Two lines cross the wall of a submarine's dry box: a ballast water hose, and a radio aerial that is sealed in with potting resin. One part should serve both.

- Datum: the wall's wet face.
- The wall is 12 mm of plastic, threaded M5. A pocket in its wet face, 8.8 mm across and 1.15 mm deep, holds a 5 x 1.5 mm O-ring.
- The hose inside the box is silicone, 3 mm bore and 5 mm outside, held by a 2.5 mm cable tie.
- Water flows at 230 ml/min, either way.
- The aerial's core is 1 mm across.
- It is tightened from the wet side.
- Depth 2.5 m, chlorinated water.
- 120 a year.

I turn it from free-cutting brass as a hollow screw with a hose tail.

The head is 12 mm across and 3 mm thick. It covers the pocket and presses the 1.5 mm O-ring to 1.15 mm, a squeeze of 23%. A relief under the head lets it seat flat. The thread ends level with the inside of the 12 mm wall.

Two flats, 10 mm across and milled over the head's full 3 mm, take a spanner from the wet side. On a smooth round rim it would find no hold, and fingers may slip before the O-ring is pressed home. The flats still reach (10 - 8.8) / 2 = 0.6 mm past the pocket's edge.

The last 8 mm is the tail. It enters the hose at 3 mm, widens to 3.9 over 2 mm, and has a 3.3 mm neck, 4 mm long, where the tie lies behind the shoulder.

The bore is 2.1 mm. At 230 ml/min the water runs at 3.8 ml/s / 3.5 mm² = 1.1 m/s, which is gentle. The same bore leaves about 0.5 mm of resin all round the aerial's core.

The part in OpenSCAD (millimetres):

```openscad
// Wall nipple. Water inlet to starboard; to port it is the aerial's gland, and is potted.

$fn = 96;

HOSE = [3, 5];
BARB_BORE = 2.1;
PLUG_D = 5;
PLUG_HEAD = [12, 3];
HEAD_FLATS = 10;  // across the two flats for a spanner; they still cover the O-ring's pocket
NIPPLE_THREAD = 12;
NIPPLE_L = 20;

RELIEF = [3.9, 1.5, -1.5];  // M5 thread relief under a head: diameter, width, where it starts
BARB_NECK = [3.3, 4, 2.3 - NIPPLE_L];  // behind the barb, where the tie lies
HEAD = [[PLUG_D / 2, 0], [PLUG_HEAD[0] / 2, 0], [PLUG_HEAD[0] / 2, PLUG_HEAD[1]]];
ROOT_R = RELIEF[0] / 2;
LEAD_IN = (PLUG_D - RELIEF[0]) / 2;
NIPPLE_PROFILE = [
    [BARB_BORE / 2, -NIPPLE_L],
    [HOSE[0] / 2, -NIPPLE_L],
    [ROOT_R, 2 - NIPPLE_L],
    [ROOT_R, -NIPPLE_THREAD],
    [PLUG_D / 2, LEAD_IN - NIPPLE_THREAD],
    each HEAD,
    [BARB_BORE / 2, PLUG_HEAD[1]]
];

// A piece revolved about z from [radius, z] points, less its grooves.
module grooved(profile, grooves) {
    rotate_extrude()
        difference() {
            polygon(profile);
            for (g = grooves)
                translate([g[0] / 2, g[2]])
                    square([20, g[1]]);
        }
}

difference() {
    grooved(NIPPLE_PROFILE, [RELIEF, BARB_NECK]);
    for (s = [-1, 1])
        translate([s * (HEAD_FLATS + PLUG_HEAD[0]) / 2, 0, 0])
            cube([PLUG_HEAD[0], 2 * PLUG_HEAD[0], 3 * PLUG_HEAD[1]], center = true);
}
```
